A loudspeaker hangs under the roof of a search aircraft. This part must hold it up against its foam gasket and enclose the air behind it.

Take the datum at the loudspeaker's centre, on the underside of its flange, with z up. The flange is 37 mm (x) by 45 mm (y), with 8 mm corner radii. The magnet hangs down 7 mm and is 16 mm across; above z -3.5 the basket widens from that to 32 mm at the flange. Four roof bosses end at z 0, at (-8.5, ±26) and (9.5, ±26), with pilot holes for 2.2 mm thread-forming screws. Cables cross 10 mm below the datum. The loudspeaker's own two-core lead leaves downward at (0, -14).

Squeezing the gasket takes about 20 N, my estimate. Splashes can come through the grille. We build 400 aircraft a year with one loudspeaker each.

The part is a shallow tray that presses on the flange's rim. Its outline copies the flange, 37 × 45 mm, so the 1.4 mm wall stands directly under the edge that squeezes the gasket.

Depth is set from both sides. The magnet needs 7 mm and the cables allow 10. The tray is 9 mm deep with a 1.2 mm floor, which leaves 0.8 mm under the magnet and 1 mm above the cables. Inside there are about 11 cm³ before the loudspeaker's own volume is taken off.

Four ears, 2 mm thick and 8 mm wide, reach out to the bosses with 2.6 mm holes. Each carries only about 5 N of the gasket's 20 N. A 4 mm hole in the floor passes the lead; it should be sealed round the wires, or the back volume leaks. A dry rim would leak too: a gap of only 0.1 mm along its 150 mm is 15 mm², more than the whole hole. So a 1 mm bead of neutral-cure silicone is laid on the rim, and the loudspeaker is pressed down on it while it is wet. A dab of the same silicone closes the hole round the wires. Tray and loudspeaker then come off the roof as one.

PA12 powder printing suits such thin walls and ears, and needs no tool for 400 a year.

The part in CadQuery (millimetres):

```python
"""Speaker cradle. Holds the loudspeaker to its gasket, and is its back volume.

Built in the aircraft's frame, z up: the brief's datum lies at (18.5, 0, 84)."""

import cadquery as cq

CLEAR = {1.6: 1.8, 2: 2.4, 2.2: 2.6, 2.5: 2.9, 3: 3.2}  # clearance hole by screw
GRILLE_X = 18.5
SPEAKER_SIZE = (37, 45)
SPEAKER_R = 8
SPEAKER_Z = 84
CRADLE_Z = 75

SCREW_XS = (10, 28)
SCREW_Y = 26
EAR_Z = SPEAKER_Z - 2


def speaker_block(z, inset=0):
    return (
        cq.Workplane("XY", origin=(GRILLE_X, 0, z))
        .box(
            SPEAKER_SIZE[0] - 2 * inset,
            SPEAKER_SIZE[1] - 2 * inset,
            SPEAKER_Z - CRADLE_Z,
            centered=(True, True, False),
        )
        .edges("|Z")
        .fillet(SPEAKER_R - inset)
    )


ears = (
    cq.Workplane("XY", origin=(0, 0, EAR_Z))
    .pushPoints([(x, 0) for x in SCREW_XS])
    .box(8, 2 * (SCREW_Y + 2.7), SPEAKER_Z - EAR_Z, centered=(True, True, False))
    .edges("|Z")
    .fillet(2.5)
)

cradle = (
    speaker_block(CRADLE_Z)
    .union(ears)
    .copyWorkplane(cq.Workplane("XY", origin=(0, 0, SPEAKER_Z)))
    .pushPoints([(x, y) for x in SCREW_XS for y in (-SCREW_Y, SCREW_Y)])
    .hole(CLEAR[2.2], 3)
    .cut(speaker_block(CRADLE_Z + 1.2, 1.4))  # a bead of silicone seals the rim to the flange
    .cut(cq.Workplane("XY", origin=(GRILLE_X, -14, CRADLE_Z)).circle(4 / 2).extrude(2))
)

result = cradle
```
